Two plastic housings lie in a fixture while an automatic driver puts four M2 screws into each. The lid keeps them from lifting out and must come off by hand for every load.

- Fixture: 95 x 220 mm, corners of 4 mm radius. Datum: its centre.
- Housings: 69.6 mm (x) by 63.6 mm (y), tops flush with the fixture, centred at y = -56 and 46.
- Screw points: x ±20, y ±15 from each housing's centre.
- The driver's nozzle lands on the housing. It is 6 mm across for its first 11 mm, then 7.5 mm, and 13 mm from 20 mm up.
- M5 studs at x = 0, y = -96 and 0 stand 25 mm high and take thumb nuts.
- The table starts and stops at 3 m/s².
- The housings must not be scratched.
- 300 a year.

The nozzle must reach eight points while the lid still overlaps the housings. Each window is 60 x 56 mm, so the rim covers the housing by 4.8 mm at the sides and 3.8 mm at the ends. Midway along each side an ear 18 mm long reaches 5 mm further in. The nozzle passes the ears with about 5 mm to spare.

I mill it from 10 mm phenolic laminate. It is stiff, light to lift and kinder to plastic housings than metal, and it needs no coat. Ten millimetres also stays well below the nozzle's thick body at 20 mm.

The outline follows the fixture, so a misplaced lid shows at once. Two 5.5 mm holes drop over the studs, with a 0.5 mm lead-in underneath to find them quickly. The studs sit unevenly along the length, so the lid won't go on back to front.

The part in CadQuery (millimetres):

```python
"""Left lid."""

import cadquery as cq

CLEAR = {3: 3.4, 4: 4.5, 5: 5.5, 6: 6.6, 8: 9, 10: 11}
LEAD_IN = 0.5
FIXTURE_OUTLINE = (95, 220, 4)
LID_T = 10
LEFT_NESTS = [(0, -56, 0), (0, 46, 0)]
LEFT_STUD_Y = (-96, 0)


def mirrored(half):
    """A half outline completed about its second axis."""
    return [*half, *((-x, y) for x, y in reversed(half))]


window = (
    cq.Workplane("XY")
    .polyline(mirrored([(30, -28), (30, -9), (25, -9), (25, 9), (30, 9), (30, 28)]))
    .close()
    .extrude(LID_T)
    .edges("|Z")
    .filter(lambda e: abs(e.Center().x) > 29)
    .fillet(3.5)
    .edges("|Z")
    .filter(lambda e: abs(e.Center().x) < 25.5)
    .fillet(1)
)

width, length, corner_r = FIXTURE_OUTLINE
lid = cq.Workplane("XY").rect(width, length).extrude(LID_T).edges("|Z").fillet(corner_r)
for nest in LEFT_NESTS:
    lid = lid.cut(window.translate(nest))

# Stud holes, with their lead-in on the underside
underside = cq.Plane(origin=(0, 0, 0), xDir=(-1, 0, 0), normal=(0, 0, -1))
lid = (
    lid.copyWorkplane(cq.Workplane(underside))
    .pushPoints([(0, y) for y in LEFT_STUD_Y])
    .cskHole(CLEAR[5], CLEAR[5] + 2 * LEAD_IN, 90)
)

result = lid
```
